A thermal flow sensor heats a small side stream of nitrous oxide and reads how the flow shifts the heat. This part carries that stream. Heights are from the top of the controller's body.

- It leaves and re-enters the body through two flanges 18 mm apart, bored 0.45, from 0.6 to 3.1 high. The joint to them must be helium-tight and must not close its ends.
- At full flow it passes 45 mm³/s (1 bar, 20 °C, 15 µPa s) at a pressure difference of about 200 Pa.
- Two heater coils, each 3.5 long with centres 4.5 apart, are wound on a straight level run.
- The reading must follow the flow fast, so little metal may be heated.
- The wound part passes up through a slot 21 x 3 mm. A circuit board begins 29 up, 6.2 behind the tube.
- Proof pressure 10 bar. No rubber, oil, paint or zinc.
- Yearly need: 3,000.

Bore and length follow from the flow. With a 0.3 mm bore and 59 mm of length, 128 x 15 µPa s x 59 mm x 45 mm³/s / (π x (0.3 mm)⁴) gives 200 Pa, as asked.

Drawn 316L capillary, bent to a U, gives that length in one piece with no joint between the flanges. The legs stand 18 mm apart and the top run lies at 22. Bends of 3 mm radius are over seven tube diameters, so the tube doesn't kink. They leave 12 mm straight on top, and the two coils need 8.

The wall is 0.05 mm, because every bit of metal under the coils delays the reading. Pressure hardly loads it: 1 MPa x 0.15 / 0.05 = 3 MPa at proof.

The outside is 0.4, which leaves a brazing gap of 0.025 mm in the flanges. Both ends stand 0.5 mm out below the flanges, clear of the filler.

The model, in CadQuery:

```python
"""Sensor tube."""

import cadquery as cq

TAP_PITCH = 18
TUBE_D, TUBE_WALL, TUBE_H, TUBE_R = 0.4, 0.05, 22, 3
TUBE_Z = 0.1  # the ends stand out of the flanges, clear of the braze


def tube_path():
    x = TAP_PITCH / 2
    return (
        cq.Workplane("XZ")
        .moveTo(-x, TUBE_Z)
        .lineTo(-x, TUBE_H - TUBE_R)
        .tangentArcPoint((TUBE_R, TUBE_R))
        .lineTo(x - TUBE_R, TUBE_H)
        .tangentArcPoint((TUBE_R, -TUBE_R))
        .lineTo(x, TUBE_Z)
        .wire()
    )


tube = (
    cq.Workplane("XY", origin=(-TAP_PITCH / 2, 0, TUBE_Z))
    .circle(TUBE_D / 2)
    .circle(TUBE_D / 2 - TUBE_WALL)
    .sweep(tube_path())
)

result = tube
```
